- Carrier on a stepper's shaft; its rollers press a sleeve oval. z from the motor's flange, in mm.
- Shaft: diameter 5, 4.5 over the flat, which runs from z = 7 to the tip at z = 22. Up to 0.11 N m, 600 rpm.
- Twelve ball bearings, 3 × 8 × 4, each on a 0.5 shim, at z = 21.5 to 25.5, evenly spaced. Their outsides lie on an oval, radius 20.44 at two crests and 19.84 between. Up to about 26 N each at peak.
- M4 nut, 7 across flats and 3.2 high, on the shaft's tip; a screw in it jacks the carrier off with about 220 N.
- Cap over the nut: diameter 22.6, from z = 23.2; four M3 × 8 screws on a 15 circle, 3.6 of each below the cap.
- Side access for a key at z = 14.6, square to the flat.
- Room: radius 19.9, from z = 5.6.
- 50 a year.

What must be accurate here is where the rollers stand about the shaft, as that sets the tooth depth. So the body is printed in ABS, and the shaft bore and axle holes are milled in one set-up.

The axle holes lie 15.84 to 16.44 mm from the axis. They are 2.5 mm wide and 9.6 deep; M3 × 12 screws form their own threads, down to 7.5 mm, which saves twelve inserts.

The bore is 4.96 mm and grips the shaft on two lands just over 3 mm long, with a relief between them to limit the pushing force. A flat in the bore takes the torque. A set screw bears on the shaft's flat between the lands, in an M3 nut that drops into a slot from the rear.

The 39 mm body clears the sleeve. A 22.6 mm hub passes inside the rollers, with a 1.4 mm deep pocket that locates the M4 nut and four holes for the cap's brass inserts.

The part in build123d (millimetres):

```python
"""Wave generator, drawn from its rear face, which lies at z = 6.6 from the motor's flange. Names that end in _Z are measured from the flange."""

from math import cos, radians, sin
from build123d import *

KEY_ANGLE = -75
EDGE_BREAK = 0.3
PUSH = 0.04  # interference of the shaft bore
SLIP = 0.5  # play on printed faces; each upright face is printed 0.1 proud for milling, and where it isn't cut this takes 0.2 of the play
M3_CLEAR = 3.4
M3_CORE = 2.5
MODULE = 0.25
OUTPUT_TEETH = 180
WAVE = 0.3  # of the rollers' oval, each way
WAVE_ANGLE = 90  # the wave's long axis stands upright
DEDENDUM = 0.3
FLEX_WALL = 1.7  # under the teeth
RING_PITCH_R = MODULE * OUTPUT_TEETH / 2
FLEX_PITCH_R = RING_PITCH_R - WAVE  # meets the output's pitch circle at the wave's crests
FLEX_BORE_R = FLEX_PITCH_R - DEDENDUM - FLEX_WALL
ROLLERS = 12
ROLLER_D = 8
ROLLER_PLAY = 0.06  # on the radius: room for the flexspline to cone, so that the rollers bend it and do not stretch it
CARRIER_Z = 6.6  # passes 1 over the motor screws' heads
CARRIER_D = 39
DECK_Z = 21  # the rollers stand here, in the middle of the output's teeth
AXLE_HOLE_DEPTH = 9.6
HUB_D, HUB_Z = 22.6, 23.2
BORE_MOUTH = 2  # the bore's lead-in, which also clears the step of the shaft's flat
BORE_RELIEF_D, BORE_RELIEF_Z, BORE_RELIEF_L = 5.6, 11.2, 7.4  # leaves two short lands to grip the shaft
FLAT_CUTTER_D, FLAT_RUN = 3, 2.6  # the flat runs out into two round reliefs for the shaft's corners
SHAFT_SCREW_Z = 14.6  # the set screw bears on the flat between the two lands
NUT_SLOT_Y = 7.4  # its nut bears on this wall of a slot in the rear face
NUT_POCKET = 1.4  # the jack nut stands out of the hub, and locates the cap
CAP_SCREWS, CAP_CIRCLE = 4, 15
CAP_HOLE_DEPTH = 5.5
INSERT_D = 4.4
NUT_AF = 7
SHAFT_NUT_AF, SHAFT_NUT_H = 5.5, 2.4  # ISO 4032 M3
SHAFT_D, SHAFT_FLAT = 5, 4.5
FLAT_Y = SHAFT_FLAT - SHAFT_D / 2
ON_BASE = (Align.CENTER, Align.CENTER, Align.MIN)


def polar(radius, angle, across=0.0):
    """The point at this radius and angle, moved square to the radius by across."""
    a = radians(angle)
    return radius * cos(a) - across * sin(a), radius * sin(a) + across * cos(a)


ROTOR_ANGLE = KEY_ANGLE - 90  # the shaft's flat, toward the rotor's +y, faces the key hole
ROLLER_PATH_R = FLEX_BORE_R - ROLLER_D / 2 - ROLLER_PLAY
ROLLER_CENTRES = [polar(ROLLER_PATH_R + WAVE * cos(radians(720 * k / ROLLERS)), WAVE_ANGLE - ROTOR_ANGLE + 360 * k / ROLLERS) for k in range(ROLLERS)]
CAP_SCREW_CENTRES = [polar(CAP_CIRCLE / 2, 45 + 360 * k / CAP_SCREWS) for k in range(CAP_SCREWS)]


def rim(part, diameter, z):
    """The circular edges of this diameter, about the axis, at this level."""
    return [e for e in part.edges().filter_by(GeomType.CIRCLE) if abs(e.radius - diameter / 2) < 1e-3 and (e.arc_center - Vector(0, 0, z)).length < 1e-3]


screw, deck, top = (z - CARRIER_Z for z in (SHAFT_SCREW_Z, DECK_Z, HUB_Z))
with BuildPart() as carrier:
    Cylinder(CARRIER_D / 2, deck, align=ON_BASE)
    Cylinder(HUB_D / 2, top, align=ON_BASE)
    chamfer(rim(carrier, CARRIER_D, 0) + rim(carrier, HUB_D, top), EDGE_BREAK)
    # Bore for the 5 mm D shaft; the flat takes the torque
    Hole((SHAFT_D - PUSH) / 2)
    with Locations((0, 0, BORE_RELIEF_Z - CARRIER_Z)):
        Cylinder(BORE_RELIEF_D / 2, BORE_RELIEF_L, align=ON_BASE, mode=Mode.SUBTRACT)
    with Locations((0, FLAT_Y, 0)):
        Box(SHAFT_D, SHAFT_D / 2, top, align=(Align.CENTER, Align.MIN, Align.MIN))
    with BuildSketch():
        with Locations((0, FLAT_Y - FLAT_CUTTER_D / 2)):
            SlotCenterToCenter(FLAT_RUN, FLAT_CUTTER_D)
    extrude(amount=top, mode=Mode.SUBTRACT)
    mouth_r = FLAT_Y - EDGE_BREAK
    Cone(mouth_r + BORE_MOUTH, mouth_r, BORE_MOUTH, align=ON_BASE, mode=Mode.SUBTRACT)
    # Way for the set screw, between two axles, and the slot for its ISO 4032 M3 nut
    with BuildSketch(Plane.XZ):
        with Locations((0, screw)):
            Circle(M3_CLEAR / 2)
    extrude(amount=-CARRIER_D, mode=Mode.SUBTRACT)
    with BuildSketch(Plane.XZ.offset(-NUT_SLOT_Y)):
        Rectangle(SHAFT_NUT_AF + SLIP, screw, align=(Align.CENTER, Align.MIN))
        with Locations((0, screw)):
            RegularPolygon((SHAFT_NUT_AF + SLIP) / 2, 6, major_radius=False, rotation=30)
    extrude(amount=SHAFT_NUT_H + SLIP, mode=Mode.SUBTRACT)
    # Pocket for the ISO 4032 M4 nut, and holes for the cap's inserts
    with BuildSketch(Plane.XY.offset(top)):
        RegularPolygon((NUT_AF + SLIP) / 2, 6, major_radius=False)
    extrude(amount=-NUT_POCKET, mode=Mode.SUBTRACT)
    chamfer(carrier.edges().group_by(Axis.Z)[-1].filter_by(GeomType.LINE), EDGE_BREAK)
    with Locations(*[(x, y, top) for x, y in CAP_SCREW_CENTRES]):
        Hole(INSERT_D / 2, CAP_HOLE_DEPTH)
    # Holes for the roller axles, on the wave's oval; the screws form the threads in place of a tap
    with Locations(*[(x, y, deck) for x, y in ROLLER_CENTRES]):
        CounterSinkHole(M3_CORE / 2, M3_CORE / 2 + EDGE_BREAK, AXLE_HOLE_DEPTH, 90)

result = carrier.part
```
